Twelve pouch cells stand side by side in a drone's battery case, and something has to keep the stack from rattling.

- The stack's side face is 132 × 91 mm and the stack is 39.6 mm thick.
- On each side the gap to the case wall is 2.2 mm at mid-height. It narrows to about 1.8 mm at 42 mm above and below.
- With age the stack swells by up to 9% in thickness, most in the middle of its faces. It must be free to do so.
- The part is fixed to the cells before the case is closed.
- Continuous rotor vibration.
- 40,000 a year.

A full sheet of foam would steady the stack, but it would also press on the cells exactly where they swell. Nine per cent of 39.6 mm is 3.6 mm, or 1.8 mm on each side, which is nearly the whole gap.

So the pad is a frame, 126 × 84 mm outside with a window of 106 × 68 mm. It holds the stack by a border 8 to 10 mm wide and leaves the middle open. At the window's upper and lower edges the gap is still just over 1.8 mm, enough for the swelling.

Closed-cell foam 2.5 mm thick is squeezed by 0.3 mm at mid-height and by about 0.7 mm near the top and bottom. The flat shape is cut from sheet with a rule die in one stroke, with 3 mm outer corners, and glued to the cells.

The model, in OpenSCAD:

```openscad
// Cell pad. A foam frame that steadies the stack by its edges, and leaves the cells' faces free to swell.

$fn = 96;

cell_pad = [126, 84, 2.5];
cell_pad_window = [106, 68];
cell_pad_radius = 3;

eps = 0.01;

module oblong(length, width, radius = 0) {
    if (radius > 0)
        offset(r = radius)
            square([length - 2 * radius, width - 2 * radius], center = true);
    else
        square([length, width], center = true);
}

difference() {
    linear_extrude(height = cell_pad[2])
        oblong(cell_pad[0], cell_pad[1], cell_pad_radius);

    translate([0, 0, -eps])
        linear_extrude(height = cell_pad[2] + 2 * eps)
            oblong(cell_pad_window[0], cell_pad_window[1]);
}
```
